This is the floor of a small racing quadcopter. It carries the battery, ties the frame together and takes knocks from the ground. We need 12,000 a year.

Positions are in mm from the craft's centre, x sideways and y to the tail. Pegs of 2.4 mm come down from a front block at (±12, −50), and from two side rails at (±22.4, 20) and (±22.4, 44). Screws of 2 mm pass at (±22, −50) and (±22.4, 31.5), and at the four legs, (±22.4, −64.5) and (±22.4, 56.7). Each leg bears on the underside from x = 19 to 28, 10 mm wide.

The pack is 34 mm wide and 105 long, centred at y = 10.5, on a mat of its own width. A 14 mm strap, 0.8 thick, goes round pack and plate and should be movable fore and aft. At full thrust the pack presses down with 5.3 N. The block and the rails lie on top of the plate and leave it free from y = −43 to 5; only the screws and the legs hold it up under the pack. Keep the plate light.

The plate has to be light, flat and hard to dent, with many holes in true position. I stamp it from 1.5 mm 7075-T6 and anodise it. Every hole is wider than the sheet is thick, so all of them can be punched.

Of each pair of pegs, one gets a 2.5 mm round hole and the other a slot 3.1 mm long on the line between them. The pair locates the moulding without binding if its pitch varies.

The strap slots are 36 mm long, so a 14 mm strap can move by 22 mm. Three windows of 22 × 26 mm save mass under the mat, with 6 mm bars between them. In front, the plate runs forward only as two prongs to the legs.

The weakest section lies beside the front window, with 19 mm of metal left. The pack pushes the plate away from the block and the rails, so it hangs between the screws at y = −50 and 31.5. With the load taken all along, that 81.5 mm span carries about 4.1 N: 4.1 × 81.5 / 8 = 42 N mm, or 6 MPa. The thickness is there for stones, not for the pack.

The part in CadQuery (millimetres):

```python
"""Battery plate. z is the height over the ground: the underside lies at 24."""

import cadquery as cq

SIDES = (1, -1)
CLEAR = 2.3
PEG_HOLE = 2.5
PEG_SLOT = 3.1
BAY_Z = 24
PLATE_T = 1.5
WAIST_Y = -43
LEG_Y = (-64.5, 56.7)
LEG_TAB_X = 22.4
COLLAR_SCREW = (22, -50)
CLAMP_SCREW = (22.4, 31.5)
BLOCK_PEG = (12, -50)
RAIL_PEGS = [(LEG_TAB_X, y) for y in (20, 44)]  # down into this plate


def both(half):
    """An outline symmetric about x = 0 from its half."""
    return [*half, *((-x, y) for x, y in reversed(half))]


def pairs(*spots):
    return [(side * x, y) for x, y in spots for side in SIDES]


def windows(spots, width, length, radius):
    """Rounded rectangular cutters through the plate, centred on the spots."""
    return (
        cq.Workplane("XY", origin=(0, 0, BAY_Z))
        .pushPoints(spots)
        .rect(width, length)
        .extrude(PLATE_T)
        .edges("|Z")
        .fillet(radius)
    )


plate = (
    cq.Workplane("XY", origin=(0, 0, BAY_Z))
    .polyline(both([
        (16, -58), (17.5, -69.5), (28, -69.5), (28, -51), (24.5, WAIST_Y),
        (24.5, -9.5), (27, 0), (27, 24), (28, 28), (28, 62),
    ]))
    .close()
    .extrude(PLATE_T)
)
plate = plate.edges("|Z").filter(lambda e: -60 < e.Center().y < 1).fillet(3)
plate = plate.edges("|Z and <Y").fillet(1.5)
plate = plate.edges("|Z and >Y").fillet(2)

plate = plate.cut(windows(pairs((19, -20)), 4, 36, 1.2))  # strap slots
plate = plate.cut(windows([(0, y + 13) for y in (-36, -4, 28)], 22, 26, 4))  # lightening windows

# A hole for the first of two pegs, and a slot along their line for the second
block_hole, block_slot = pairs(BLOCK_PEG)
rail_hole, rail_slot = RAIL_PEGS
plate = (
    plate.pushPoints([block_hole, *pairs(rail_hole)])
    .circle(PEG_HOLE / 2)
    .cutThruAll()
    .pushPoints([block_slot])
    .slot2D(PEG_SLOT, PEG_HOLE)
    .cutThruAll()
    .pushPoints(pairs(rail_slot))
    .slot2D(PEG_SLOT, PEG_HOLE, 90)
    .cutThruAll()
)

plate = (
    plate.pushPoints(pairs(COLLAR_SCREW, CLAMP_SCREW, *((LEG_TAB_X, y) for y in LEG_Y)))
    .circle(CLEAR / 2)
    .cutThruAll()
)

result = plate
```
